- Needed: the foot of a welding robot's pedestal, 400 a year.
- Above it stands a round steel column, 976 mm outside and 952 mm inside, upright on the foot's centre and joined to it for good.
- Below it is a concrete floor. The foot is held by M24 anchors with 44 mm washers, each allowed 25 kN of pull. Anchors are drilled on site, so their places scatter by up to 2 mm.
- Worst load at the floor: 40 kN m of overturning from any side, 12 kN m of twist and 5 kN sideways, with 19 kN of weight pressing down.
- The foot must stay within a 1,300 mm circle.
- Dry indoor hall with weld spatter and some splashed water.

Overturning decides the anchors. Eight on a 1,070 mm circle see at most 4 × 40 / (8 × 1.07) = 18.7 kN, less 2.4 kN of weight each: 16 kN before any prying at the plate's edge. Four would see 33 kN and fail.

The anchor circle lies 47 mm outside the column's face. That leaves 25 mm between washer and column for the weld.

The same 47 mm bends the plate. Each pull, spread over 94 mm of width, gives 16,300 × 47 / (94 × 20² / 6) = 122 MPa in 20 mm plate. In 12 mm it would be 340 MPa, above the 235 MPa yield of S235.

The holes are 28 mm, which takes the 2 mm of scatter. The outside is 1,140 mm, so the washers bear fully. The middle is open to 876 mm, which leaves a 38 mm ledge inside the column for the inner weld.

It is a flat ring, laser-cut with its holes in one go, and painted after welding.

CAD program (FreeCAD, mm):

```python
"""Pedestal foot."""

import math

import FreeCAD as App
import Part
from FreeCAD import Vector

PEDESTAL_D = 976
PEDESTAL_FOOT = 20
FOOT_D = 1140
ANCHOR_PCD = 1070


def polar(r, angle, z=0):
    return Vector(r * math.cos(math.radians(angle)), r * math.sin(math.radians(angle)), z)


ANCHORS = [polar(ANCHOR_PCD / 2, 360 * k / 8) for k in range(8)]

foot = Part.makeCylinder(FOOT_D / 2, PEDESTAL_FOOT)
bore = Part.makeCylinder((PEDESTAL_D - 100) / 2, PEDESTAL_FOOT)
holes = [Part.makeCylinder(28 / 2, PEDESTAL_FOOT, p) for p in ANCHORS]
foot = foot.cut([bore] + holes)

result = foot
Part.show(result)
```
